This is the rooster's head on a whistling kettle: it caps the spout, holds the whistle, and lifts when a finger pulls it with less than 7 N. From the centre of the spout's mouth, whose lip is 28.3 mm across, the 3 mm hinge pin lies 26.6 mm toward the handle and 8.2 mm back along the spout; the handle gives the hinge a pocket 14 mm wide and, above it, a slot 6.2 mm wide that reaches 50 mm from the pin, and stops the head after 50°. A closing spring with a bore of 10.7 mm, 13.3 mm outside and 8.4 mm long, sits round the hinge and rises from 99 to 209 N mm, while the whistle, 29.4 mm across and 7 mm deep, lies on the lip, backed by a 3 mm soft washer, on a 6 mm threaded insert along the spout's axis. Steam must get out forward; make 30,000 a year.

The comb is the natural lever. A finger pulls its tip about 45 mm from the pin, so the spring's 209 N mm takes 4.6 N to hold open. The crest is a 5.2 mm bead on a 3.6 mm web, which runs free in the 6.2 mm slot.

Steam heats the piece all through, so it is red phenolic, injection moulded and parted along the comb. Skull, beak, comb, wattle and hinge come out as one, and a side core shapes the hollow and holds the brass insert.

The hollow starts as a socket of about 30 mm that clears the lip and the whistle. Behind it a 12 mm post carries the insert and backs the soft washer. Steam flows round the post and out through a throat of 8.5 by 10 mm between the halves of the beak.

The hub is 13.5 mm wide, so the pocket's cheeks guide it with 0.25 mm a side. It has a 3.2 mm bore for the pin and a 9.5 mm arbor that keeps the spring in place.

The part in FreeCAD (millimetres):

```python
"""Head. The origin is on the spout's axis at the head's rim, 2 mm back from the spout's mouth; y runs out along the spout, x toward the handle."""

import FreeCAD as App
import Part
from FreeCAD import Vector
from math import asin, cos, degrees, pi, radians, sin, tan

SPOUT_RISE = 37
INSERT_D, INSERT_L, GROOVE_Z, GROOVE_R, GROOVE_H = 6, 20, 15, 1.5, 0.4
SOFT_T = 3
DRAFT = 1
SILL_H = 12
OVERLAP = 2  # of the rim over the spout's mouth
PIVOT = (26.6, -6.2)
SKULL_R, SKULL_L, SKULL_X, SKULL_TILT, RIM_DRAFT = 19.8, 36, 2.3, 7.5, 4
COMB_CENTRE, COMB_R, COMB_INNER_R, CROOK_R, NECK_TILT = (20.5, -12.5), 50.5, 42.3, 3.7, 3
LOBES, LOBE_R, LOBE_FROM, LOBE_STEP, LAST_LOBE = 8, 6, 20, 12.5, 160
TIP_ANGLE, TIP_L, TIP_EDGE_R = 14, 8.2, 1.5
COMB_T, COMB_EDGE_R, CREST_R, CREST_SLOPE, CREST_RUN_OUT, NOTCH_R = 3.6, 1, 2.6, 22, 2, 0.4
HUB_R, HUB_W = 7, 13.5
HUB_NOSE, HUB_BLEND_R = 7, 5  # the hub's shoulder blends into the comb
GAPE = (-8.5, 26.5)  # where the halves of the beak meet
BEAK = [  # stations (ahead of the gape, lip above the gape, height, width)
    [(-2, -0.3, 11.5, 15), (5.5, 3.2, 6.3, 9.5), (11, 5.6, 1.4, 1.6)],
    [(-5, 0.5, -6.5, 15), (3, -2, -4.8, 9.5), (6.5, -6.6, -1.4, 1.6)],
]
LIP_SHARE = 0.25  # of a station's height lies between the lip and the widest line
THROAT_X, THROAT_H, THROAT_W, THROAT_R, THROAT_L = -6.3, 8.5, 10, 3, 32.5  # the steam's way out through the beak
EYE, EYE_R = (3.7, 22.7, 14.2), 2
BROW, BROW_W, BROW_H = [(5, 30.2), (12.5, 26.9), (14, 16.6), (8.8, 17.4), (4.3, 16.8)], 0.9, 0.6
CHEEK = ((-0.4, 6.5, 18), (-2.3, 16.4, 16.3), 3.8)  # a drop: round end, tip, radius
WATTLE = ((-20, 4.2, 0), (-10.5, 17, 0), 3.8)
ARBOR_D, HUB_EAR, SPRING_SEAT = 9.5, 4.8, 7.2
SOCKET = [(15.5, 0), (15.1, 2), (15, 5), (13.2, 7), (13, 11)]  # (radius, y) round the spout and the whistle
HOLLOW_X, HOLLOW_R, HOLLOW_L = 2.5, 10, 25  # the steam chamber's far end
WHISTLE_H = 7
WHISTLE_PLAY = 0.5
POST_D, POST_Y = 12, OVERLAP + WHISTLE_H + SOFT_T
HUB_BORE = 3.2
INSERT_IN_HEAD = Vector(0, OVERLAP - WHISTLE_PLAY, 0)

X, Y, Z = Vector(1, 0, 0), Vector(0, 1, 0), Vector(0, 0, 1)


def polar(length, angle):
    return Vector(length * cos(radians(angle)), length * sin(radians(angle)), 0)


def contour(start, heading, moves):
    """A smooth line from start. Each move is a straight (its length) or a bend (radius, degrees to the left)."""
    at, edges = start, []
    for move in moves:
        if isinstance(move, tuple):
            radius, bend = move
            middle = at + polar(2 * radius * sin(radians(abs(bend) / 4)), heading + bend / 4)
            end = at + polar(2 * radius * sin(radians(abs(bend) / 2)), heading + bend / 2)
            heading += bend
            edges.append(Part.Arc(at, middle, end).toShape())
        else:
            end = at + polar(move, heading)
            edges.append(Part.LineSegment(at, end).toShape())
        at = end
    return edges


def half_ellipse(centre, tall, wide):
    """From centre - wide over centre + tall to centre + wide."""
    if tall.Length >= wide.Length:
        ellipse = Part.Ellipse(centre + tall, centre + wide, centre)
        return Part.ArcOfEllipse(ellipse, -pi / 2, pi / 2).toShape()
    ellipse = Part.Ellipse(centre + wide, centre - tall, centre)
    return Part.ArcOfEllipse(ellipse, pi, 2 * pi).toShape()


def make_insert():
    """Closed at its far end, with a groove that keys it in the head."""
    groove = Part.makeTorus(
        INSERT_D / 2 - GROOVE_H + GROOVE_R, GROOVE_R, INSERT_IN_HEAD + Vector(0, GROOVE_Z, 0), Y
    )
    # without its knurl
    return Part.makeCylinder(INSERT_D / 2, INSERT_L, INSERT_IN_HEAD, Y).cut(groove)


def skull(proud=0):
    pole = Vector(0, SKULL_L + proud, 0)
    outline = half_ellipse(Vector(), Vector(SKULL_R + proud, 0, 0), pole)
    axis = Part.LineSegment(pole, pole * -1).toShape()
    return (
        Part.Face(Part.Wire([outline, axis]))
        .revolve(Vector(), Y, 360)
        .rotated(Vector(), Z, -SKULL_TILT)
        .translated(Vector(SKULL_X, 0, 0))
    )


def drop(end, tip, radius, tip_radius=0.6):
    """A teardrop with its round end about one point and its tip about another."""
    end = Vector(*end)
    along = Vector(*tip) - end
    length = along.Length
    lean = degrees(asin((radius - tip_radius) / length))
    inward = along.cross(Vector(SKULL_X, 0, 0) - end).cross(along)

    bottom, top = Vector(0, -radius, 0), Vector(0, length + tip_radius, 0)
    tip_centre = Vector(0, length, 0)
    shoulder, neck = polar(radius, lean), tip_centre + polar(tip_radius, lean)
    outline = Part.Wire([
        Part.Arc(bottom, Vector(radius, 0, 0), shoulder).toShape(),
        Part.LineSegment(shoulder, neck).toShape(),
        Part.Arc(neck, tip_centre + polar(tip_radius, (lean + 90) / 2), top).toShape(),
        Part.LineSegment(top, bottom).toShape(),
    ])
    shape = Part.Face(outline).revolve(Vector(), Y, 360)
    shape.Placement = App.Placement(end, App.Rotation(inward, along, inward.cross(along)))
    return shape


def beak_half(stations):
    sections = []
    for ahead, lip, height, width in stations:
        widest = Vector(lip + LIP_SHARE * height, ahead, 0)
        side = Vector(0, 0, width / 2)
        sections.append(Part.Wire([
            half_ellipse(widest, Vector((1 - LIP_SHARE) * height, 0, 0), side),
            half_ellipse(widest, Vector(-LIP_SHARE * height, 0, 0), side * -1),
        ]))
    half = Part.makeLoft(sections, True, False, False, 8)
    return half.rotated(Vector(), Z, SPOUT_RISE).translated(Vector(*GAPE, 0))


def comb():
    """A web with a beaded, scalloped crest; its free end is the lever."""
    lobe, notch = LOBE_R - CREST_R, NOTCH_R + CREST_R
    dip = degrees(asin(COMB_R * sin(radians(LOBE_STEP / 2)) / (lobe + notch)))
    tip = (
        Vector(*COMB_CENTRE, 0)
        + polar(COMB_R, LOBE_FROM)
        - polar(TIP_L, TIP_ANGLE)
        - polar(lobe, TIP_ANGLE + 90)
    )
    first = LOBE_FROM + 90 + LOBE_STEP / 2 + dip - TIP_ANGLE
    scallop = [(notch, -2 * dip), (lobe, 2 * dip + LOBE_STEP)]
    moves = [TIP_L, (lobe, first), *scallop * (LOBES - 2), scallop[0], (lobe, LAST_LOBE), LOBE_R]
    crest = contour(tip, TIP_ANGLE, moves)

    beyond_neck = (
        Part.makeBox(2 * COMB_R, 4 * COMB_R, 2 * COMB_T, Vector(0, -2 * COMB_R, -COMB_T))
        .rotated(Vector(), Z, -NECK_TILT)
        .translated(Vector(PIVOT[0] + HUB_R, PIVOT[1] + SILL_H, 0))
    )
    window = Part.makeCylinder(COMB_INNER_R, 2 * COMB_T, Vector(*COMB_CENTRE, -COMB_T)).common(beyond_neck)
    crook = max(window.Edges, key=lambda edge: edge.CenterOfMass.y)
    window = window.makeFillet(CROOK_R, [crook])

    def across(x, z):
        return tip + polar(x, TIP_ANGLE + 90) + Vector(0, 0, z)

    top = polar(CREST_R, 90 - CREST_SLOPE)
    foot = top + polar(CREST_RUN_OUT, -CREST_SLOPE)
    left, right = across(top.x, top.y), across(top.x, -top.y)
    flanks = Part.makePolygon([right, across(foot.x, -foot.y), across(foot.x, foot.y), left])
    profile = Part.Wire([Part.Arc(left, across(-CREST_R, 0), right).toShape(), *flanks.Edges])
    bead = Part.Wire(crest).makePipeShell([profile], True, False, 0)
    tip_face = min(bead.Faces, key=lambda face: face.CenterOfMass.distanceToPoint(tip))
    tip_edge = max(tip_face.Edges, key=lambda edge: edge.Length)
    bead = bead.makeFillet(TIP_EDGE_R, [tip_edge])

    base = Part.makePolygon([
        crest[-1].Vertexes[-1].Point,
        Vector(SKULL_R, HUB_NOSE / 2, 0),
        Vector(PIVOT[0] + HUB_R, HUB_NOSE / 2, 0),
        tip,
    ])
    web = (
        Part.Face(Part.Wire([*crest, *base.Edges]))
        .translated(Vector(0, 0, -COMB_T / 2))
        .extrude(Vector(0, 0, COMB_T))
        .cut(window)
    )

    def on_window(edge):
        middle = edge.valueAt((edge.FirstParameter + edge.LastParameter) / 2)
        on_side = abs(middle.z) > COMB_T / 4
        return on_side and Part.Vertex(middle).distToShape(window)[0] < 0.01

    return web.makeFillet(COMB_EDGE_R, [edge for edge in web.Edges if on_window(edge)]).fuse(bead)


def make_brows():
    def brow(points):
        line = Part.Wire([Part.Arc(*[Vector(*point, 0) for point in points]).toShape()])
        face = Part.Face(line.makeOffset2D(BROW_W / 2))
        return face.translated(Vector(0, 0, -SKULL_R)).extrude(Vector(0, 0, 2 * SKULL_R))

    upper, lower = brow(BROW[:3]), brow(BROW[2:])
    return upper.fuse(lower).common(skull(BROW_H))


def hub_outline(z):
    inset = z * tan(radians(DRAFT))
    radius, nose = HUB_R - inset, HUB_NOSE - PIVOT[1] - inset
    left, right = Vector(-radius, 0, z), Vector(radius, 0, z)
    sides = Part.makePolygon([right, Vector(radius, nose, z), Vector(-radius, nose, z), left])
    return Part.Wire([Part.Arc(left, Vector(0, -radius, z), right).toShape(), *sides.Edges])


def make_hub():
    nose = HUB_NOSE - PIVOT[1]
    blend = Part.makeCylinder(HUB_BLEND_R, 3 * HUB_R, Vector(-1.5 * HUB_R, nose, HUB_W / 2), X)
    half = Part.makeLoft([hub_outline(0), hub_outline(HUB_W / 2)], True, True).cut(blend)
    hub = half.fuse(half.mirror(Vector(), Z))

    ear = HUB_W / 2 - HUB_EAR
    x, back = -1.5 * HUB_R, SPRING_SEAT - 3 * HUB_R
    room = Part.Face(Part.makePolygon([  # the spring's room
        Vector(x, back, ear),
        Vector(x, SPRING_SEAT, ear),
        Vector(x, SPRING_SEAT + HUB_W * tan(radians(DRAFT)), ear - HUB_W),
        Vector(x, back, ear - HUB_W),
        Vector(x, back, ear),
    ])).extrude(Vector(3 * HUB_R, 0, 0))

    arbor_l = HUB_W - HUB_EAR
    arbor = Part.makeCone(
        ARBOR_D / 2 - arbor_l * tan(radians(DRAFT)), ARBOR_D / 2, arbor_l, Vector(0, 0, ear - arbor_l)
    )
    bore_r = HUB_BORE / 2
    mouth_r = bore_r + HUB_W * tan(radians(DRAFT / 2))
    bore_up = Part.makeCone(bore_r, mouth_r, HUB_W, Vector(0, 0, ear))
    bore_down = Part.makeCone(mouth_r, bore_r, HUB_W, Vector(0, 0, ear - HUB_W))
    return hub.cut(room).fuse(arbor).cut(bore_up.fuse(bore_down))


def head_form():
    rise = SKULL_L * tan(radians(RIM_DRAFT))
    rim = [(0, 0), (rise, SKULL_L), (2 * SKULL_L, SKULL_L), (2 * SKULL_L, -SKULL_L), (rise, -SKULL_L), (0, 0)]
    above_rim = Part.Face(Part.makePolygon([Vector(-SKULL_L, y, z) for y, z in rim])).extrude(
        Vector(2 * SKULL_L, 0, 0)
    )
    form = skull().common(above_rim)
    for side in (1, -1):
        end, tip, eye = [(x, y, side * z) for x, y, z in (*CHEEK[:2], EYE)]
        form = form.fuse(drop(end, tip, CHEEK[2]))
        form = form.fuse(Part.makeSphere(EYE_R).rotated(Vector(), Y, side * 90).translated(Vector(*eye)))
    form = form.fuse(make_brows()).fuse(drop(*WATTLE))
    for stations in BEAK:
        form = form.fuse(beak_half(stations))
    return form.fuse(comb()).fuse(make_hub().translated(Vector(*PIVOT, 0)))


def head_hollow():
    """From the rim inward: the socket for spout and whistle, the steam chamber round the whistle's post, and the throat."""
    radius, depth = SOCKET[-1]
    outline = [(0, 0), *SOCKET, (0, depth), (0, 0)]
    socket = Part.Face(Part.makePolygon([Vector(x, y, 0) for x, y in outline])).revolve(Vector(), Y, 360)
    chamber = Part.makeLoft(
        [
            Part.Wire([Part.makeCircle(radius, Vector(0, depth, 0), Y)]),
            Part.Wire([Part.makeCircle(HOLLOW_R, Vector(HOLLOW_X, HOLLOW_L, 0), Y)]),
        ],
        True,
    )

    length = THROAT_L - depth
    x, y = THROAT_H / 2 - THROAT_R, THROAT_W / 2 - THROAT_R
    core = Part.makePolygon([Vector(-x, -y, 0), Vector(x, -y, 0), Vector(x, y, 0), Vector(-x, y, 0), Vector(-x, -y, 0)])
    far_end = core.makeOffset2D(THROAT_R)
    near_end = core.makeOffset2D(THROAT_R + length * tan(radians(DRAFT))).translated(Vector(0, 0, length))
    throat = (
        Part.makeLoft([far_end, near_end], True, True)
        .rotated(Vector(), X, 90)
        .translated(Vector(THROAT_X, THROAT_L, 0))
    )

    post = Part.makeCone(
        POST_D / 2, POST_D / 2 + THROAT_L * tan(radians(DRAFT / 2)), THROAT_L, Vector(0, POST_Y, 0), Y
    )
    return socket.fuse(chamber).fuse(throat).cut(post)


result = head_form().cut(head_hollow()).cut(make_insert()).removeSplitter()
Part.show(result)
```
